- 400 a year, for a carriage that kicks 120 mm back and forth at 0.4 m/s.
- It holds the end of a hose conduit and four sensor sockets.
- Datum: the centre of the carriage; x along the kick, z up.
- Carriage face: the plane x = −54, with M5 threads at (y, z) = (36, 28) and (36, 44).
- A bearing housing, 53 mm in diameter about y = 82, z = 0, stands out of that face and must stay free.
- Conduit gland: upright at x = −32, y = 80, seat at z = 82, thread 28 mm, nut 34 mm across flats below.
- Sockets: upright, thread 10 mm, at x = 0 and 19, y = 71 and 91, same seat height. Plugs go in from above, nuts from below.
- The conduit pulls with up to 15 N in any direction, at the gland's top, 18 mm above its seat.

The gland and sockets need a level shelf, and the threads are in an upright face. One sheet with one bend joins the two. DC01, 2 mm thick, is laser cut with all its holes and then bent and powder coated, so it needs no tool of its own.

The upright part starts as a strip 15 mm wide at the two screws and widens to 42 mm at the bend. It leans outwards above the bearing housing and leaves it free. The neck just above the upper screw, where the strip turns outwards, is the weakest place: between the rounded inner corner and the slanting edge it is only 12.9 mm wide. 15 N at the gland's top, about 60 mm from the neck's line, gives up to 0.90 N m, or 105 MPa on 12.9 × 2 mm, and some twist. Together that stays below the steel's yield.

The shelf runs back to x = 30, past the second row of sockets. Beside the 28.5 mm gland hole at least 5.7 mm of sheet remain.

CAD program (build123d, mm):

```python
"""Conduit bracket."""

import math
from collections import namedtuple
from functools import cache
from build123d import *

X = Vector(1, 0, 0)
Z = Vector(0, 0, 1)
CLEARANCE = {3: 3.4, 4: 4.5, 5: 5.5, 6: 6.6, 8: 9, 10: 11}
DRILL_POINT = 140
Holes = namedtuple("Holes", "kind d depth way points blind head sink pitch")
Flange = namedtuple("Flange", "start end out up length radius")  # a right-angle bend from start to end on the sheet's inner face


def drilled(d, depth, way, points, blind=False, head=0, sink=0):
    """Plain holes; with a head they are counterbored sink deep, or else countersunk."""
    return Holes("drill", d, depth, way, points, blind, head, sink, 0)


PROFILE_X = 12
BLOCK_H = 28
SENSOR_SOCKET = 10
CARRIAGE_BACK = -PROFILE_X - BLOCK_H  # where the blocks that guide the arm's rail are screwed to the carriage
CARRIAGE_FRONT = CARRIAGE_BACK - 14
CONDUIT_SCREWS = [(36, 28), (36, 44)]
CONDUIT_D, CONDUIT_T, CONDUIT_AT = 28, 2, (-32, 80, 80)
CONDUIT_FLANGES = [Flange((CARRIAGE_FRONT, 60, CONDUIT_AT[2] - 2), (CARRIAGE_FRONT, 102, CONDUIT_AT[2] - 2), Z, X, 82, 2)]
CARRIAGE_SOCKETS = [(x, y) for x in (0, 19) for y in (71, 91)]  # the leads of the moving switches are unplugged here
CONDUIT_OUTLINE = [(29, 21, 3), (44, 21, 3), (44, 50, 5), (102, 58, 3), (102, CONDUIT_AT[2] - 2, 0), (60, CONDUIT_AT[2] - 2, 0), (60, 74, 0), (29, 54, 4)]
CONDUIT_HOLES = {
    "screws": drilled(CLEARANCE[5], CONDUIT_T, X, [(CARRIAGE_FRONT - CONDUIT_T, y, z) for y, z in CONDUIT_SCREWS]),
    "conduit": drilled(CONDUIT_D + 0.5, CONDUIT_T, Z, [CONDUIT_AT]),
    "sockets": drilled(SENSOR_SOCKET + 0.2, CONDUIT_T, -Z, [(x, y, CONDUIT_AT[2] + CONDUIT_T) for x, y in CARRIAGE_SOCKETS]),
}


def facing(at, way, across=None):
    """A place at a point, its z along way."""
    return Plane(at, x_dir=across, z_dir=way).location


def outline(corners, plane=Plane.XY):
    """A sketch through corners (u, v) or (u, v, radius)."""
    with BuildSketch() as sketch:
        Polygon(*[corner[:2] for corner in corners], align=None)
        for u, v, *radius in corners:
            if any(radius):
                fillet(sketch.vertices().sort_by_distance((u, v, 0))[0], radius[0])
    return plane * sketch.sketch


def hole_section(holes):
    r, top = holes.d / 2, max(holes.d, holes.head) / 2
    points = [(0, -1), (top, -1)]
    if holes.sink:
        points += [(top, holes.sink), (r, holes.sink)]
    elif holes.head:
        points += [(top, 0), (r, top - r)]
    points.append((r, holes.depth))
    depth = holes.depth
    if holes.kind == "tap" and holes.blind:
        r, depth = r - holes.pitch / 2, depth + 3 * holes.pitch
        points += [(r, holes.depth), (r, depth)]
    point = r / math.tan(math.radians(DRILL_POINT / 2)) if holes.blind and holes.kind in ("tap", "drill") else 0
    return [*points, (0, depth + point)]


def make_holes(table):
    for holes in table.values():
        cutter = Solid.revolve(outline(hole_section(holes), Plane.XZ).face(), 360, Axis.Z)
        with Locations([facing(point, holes.way) for point in holes.points]):
            add(cutter, mode=Mode.SUBTRACT)


def fold(flanges, thickness):
    """Bends flanges up from a sheet."""
    for flange in flanges:
        inner, outer = flange.radius, flange.radius + thickness
        with BuildSketch() as section:
            with Locations((0, inner)):
                Circle(outer)
                Circle(inner, mode=Mode.SUBTRACT)
                Rectangle(outer, outer, align=(Align.MIN, Align.MAX), mode=Mode.INTERSECT)
            with Locations((inner, inner)):
                Rectangle(thickness, flange.length, align=Align.MIN)
        span = Vector(flange.end) - Vector(flange.start)
        extrude(Plane(flange.start, x_dir=flange.out, z_dir=flange.out.cross(flange.up)) * section.sketch, span.length, dir=span)


def across(x):
    return Plane.YZ.offset(x)


@cache
def make_conduit_bracket():
    with BuildPart() as bracket:
        extrude(outline(CONDUIT_OUTLINE, across(CARRIAGE_FRONT)), -CONDUIT_T)
        fold(CONDUIT_FLANGES, CONDUIT_T)
        make_holes(CONDUIT_HOLES)
    return bracket.part


result = make_conduit_bracket()
```
